Each front arm of a folding drone turns 108° between a frame ear below and this part above, which must also make the arm snap to both ends. One design serves left and right; 200,000 a year.

Datum: pivot axis at the top of the frame's bosses; x forward on the left side and aft on the right, y outward.
- Bosses for 1.7 mm screws at (±8, -11).
- The arm's knuckle ends at z -0.3. Its round seat, 14.65 mm wide, goes down to z -2.4.
- Pivot pin: 3.47 mm below z 0, then a 3.015 mm end up to z 1.5, to be held tight.
- A sprung cam in the arm pushes up with 80 to 100 N. Its body is 8.4 mm across, 9.9 mm over its keys, and rises no higher than z -2.7. On it stand two lobes, 7 mm across and 1.65 mm high, flat for 17° each side of the peak, then falling 0.03 mm a degree. At half fold its peaks lie along x.
- A cover screw, M2, at (2.5, 4.7) on the left, (-2.5, 4.7) on the right.
- Cover's roof at z 4.6.
- Rotor reaction on the arm: 0.075 N·m.

A cam under 100 N that rubs at every fold needs hard steel, and its helical flanks would be slow to machine 200,000 times a year. Metal injection moulding in 420 stainless steel, hardened afterwards, forms cam and plate together.

The plate is 2 mm thick. Below it a 14.6 mm spigot, 2.1 mm deep, guides the knuckle with 0.09 mm of play. The fixed cam is sunk into the spigot and so needs no height of its own. Its two peaks lie along x and match the sliding cam's, so past their flats the arm is driven toward either stop. At a stop the flanks hold 80 N x 1.72 mm per radian = 0.14 N·m, nearly twice the rotor's reaction.

A 3.0 mm hole takes the pin's end with a 0.015 mm press. Moulding alone holds such a hole to about ±0.01 mm, which could use up most of the press, so it is moulded small and honed to size after hardening. The frame screws' heads are sunk 1 mm into the plate. Two M2 threads, mirrored about y, let the same piece serve both sides. They run on through the spigot, which gives them 4.1 mm of length.

The model, in CadQuery:

```python
"""Front hinge plate."""

import math
import cadquery as cq

FRONT = dict(plate=2)
FRONT["screws"], FRONT["cap_screw"] = (8, -11), (2.5, 4.7)  # on the hinge plate
PIN_END_D = 3
PIN_HOLE = 3.65
PLATE_R = 7.5
SPIGOT_D = 14.6
SPIGOT_H = 2.1
CAM_R = 3.5
CAM_RISE, CAM_FLAT, CAM_HEIGHT = 0.03, 17, 1.65  # mm a degree; degrees of flat each side of a peak


def tan(degrees):
    return math.tan(math.radians(degrees))


def polar(r, degrees):
    return r * math.cos(math.radians(degrees)), r * math.sin(math.radians(degrees))


def peg(d, z0, z1, draft, place=(0, 0)):
    """A boss or hole of diameter d at z0 that tapers toward z1."""
    height = abs(z1 - z0)
    return cq.Solid.makeCone(
        d / 2,
        d / 2 - height * tan(draft),
        height,
        cq.Vector(*place, z0),
        cq.Vector(0, 0, math.copysign(1, z1 - z0)),
    )


def cam_lobe():
    """A lobe with helical flanks and its peak along x, from z = 0 down; oversize in radius."""
    def rib(angle):
        top = CAM_HEIGHT - CAM_RISE * (abs(angle) - CAM_FLAT)
        points = [(1.2, 0.5), (CAM_R + 0.5, 0.5), (CAM_R + 0.5, -top), (1.2, -top)]
        return cq.Wire.makePolygon([cq.Vector(*polar(r, angle), z) for r, z in points], close=True)

    run = CAM_HEIGHT / CAM_RISE + 3
    lobe = cq.Workplane(obj=cq.Solid.makeLoft([rib(-CAM_FLAT), rib(CAM_FLAT)], True))
    for s in (1, -1):
        lobe = lobe.union(cq.Solid.makeLoft([rib(s * (CAM_FLAT + run * k / 8)) for k in range(9)]))
    return lobe


(x, y), (u, v) = FRONT["screws"], FRONT["cap_screw"]
half = [(x + 2.9, y - 2.2), (PLATE_R, -3), (PLATE_R, PLATE_R)]
points = [*half, *((-a, b) for a, b in reversed(half))]
profile = (
    cq.Sketch()
    .polygon([*points, points[0]])
    .vertices("<Y").fillet(2.2)
    .reset()
    .vertices(">Y").fillet(PLATE_R - 0.5)
    .reset()
    .vertices(cq.selectors.BoxSelector((-8, -4, -1), (8, -2, 1))).fillet(6)
    .reset()
)

plate = (
    cq.Workplane("XY")
    .placeSketch(profile)
    .extrude(FRONT["plate"], taper=1)
    .union(peg(SPIGOT_D, 0.1, -SPIGOT_H, 0.5))
)

lobe = cam_lobe()
recess = (
    cq.Workplane(obj=peg(2 * CAM_R + 0.2, 0, -SPIGOT_H - 1, -1))
    .cut(lobe)
    .cut(lobe.rotate((0, 0, 0), (0, 0, 1), 180))
)
plate = plate.cut(recess).cut(peg(PIN_HOLE, 0, -SPIGOT_H - 1, -1))

for s in (1, -1):
    plate = plate.cut(peg(3.4, 1, 3, -2, (s * x, y)))

result = (
    plate.faces(">Z")
    .workplane(origin=(0, 0, 0))
    .hole(PIN_END_D)
    .pushPoints([(u, v), (-u, v)])
    .hole(2)
    .pushPoints([(x, y), (-x, y)])
    .hole(1.9)
)
```
